Bolted joints on cast resin coils and insulating posts need metal threads. One part should serve most of them: 37 per transformer, 11,100 a year.

- Thread: M10. Bolts enter by up to 18 mm and are tightened to 20 N m.
- It is held in epoxy only, and must neither turn nor pull out.
- On coils, the resin round its face is 26 across. A copper strip 7.1 wide is brazed to its back and carries 33.3 A.
- The shortest post it serves is 80 long with one insert in each end; at least 10 of resin must remain between them.
- No resin may reach the thread from behind.
- Some sit in a 10 kV field, where sharp buried edges start discharges.

Brass suits this part: it conducts, brazes easily to copper and turns quickly, which counts at 11,100 a year. It is turned from bar, 18 across and 32 long. That leaves 4 mm of resin round it on a coil, less at the rounded rim, and 16 between two inserts in the shortest post.

The M10 hole is blind, so resin can't enter from behind. Full thread runs 21 deep, 3 beyond the longest bolt. The drill goes to 26, which gives the tap room and still leaves about 3 mm of metal behind the drill's point.

A knurl stops it turning. A groove 4 wide, down to 15 across, starts 16 below the face and locks it against pull. The buried back edge has a radius of 2 to ease the field, and leaves a flat 14 across for the brazed strip. A 0.5 countersink starts the bolt.

CAD program (build123d, mm):

```python
"""Insert."""

import math
from build123d import *

INSERT_D, INSERT_L, INSERT_BACK_R, INSERT_MOUTH = 18, 32, 2, 0.5  # knurled, its buried edge rounded
INSERT = (INSERT_L, INSERT_BACK_R)
INSERT_M, INSERT_THREAD, INSERT_DRILL, INSERT_CORE = 10, 21, 26, 8.5  # ISO M10
DRILL_POINT = 0.5 / math.tan(math.radians(59))  # its length, in diameters
INSERT_POINT = DRILL_POINT * INSERT_CORE
INSERT_GROOVE_D, INSERT_GROOVE_W, INSERT_GROOVE_AT = 15, 4, 16
UNDER = (Align.CENTER, Align.CENTER, Align.MAX)


def insert_body(length, back_r, shallower=0):
    """Its knurl and its groove key it in the resin; its face is z = 0."""
    with BuildPart() as body:
        Cylinder(INSERT_D / 2, length, align=UNDER)
        fillet(body.edges().sort_by(Axis.Z)[0], back_r)
        with BuildSketch(Plane.XY.offset(shallower - INSERT_GROOVE_AT)):
            Circle(INSERT_D)
            Circle(INSERT_GROOVE_D / 2, mode=Mode.SUBTRACT)
        extrude(amount=-INSERT_GROOVE_W, mode=Mode.SUBTRACT)
    return body.part


def tapped_insert(length, back_r, shallower=0):
    thread, drilled = INSERT_THREAD - shallower, INSERT_DRILL - shallower
    with BuildPart() as insert:
        add(insert_body(length, back_r, shallower))
        with BuildSketch(Plane.XZ):
            Polygon((0, 0), (0, -drilled - INSERT_POINT), (INSERT_CORE / 2, -drilled), (INSERT_CORE / 2, -thread),
                    (INSERT_M / 2, -thread), (INSERT_M / 2, -INSERT_MOUTH), (INSERT_M / 2 + INSERT_MOUTH, 0), align=None)
        revolve(axis=Axis.Z, mode=Mode.SUBTRACT)
    return insert.part


result = tapped_insert(*INSERT)
```
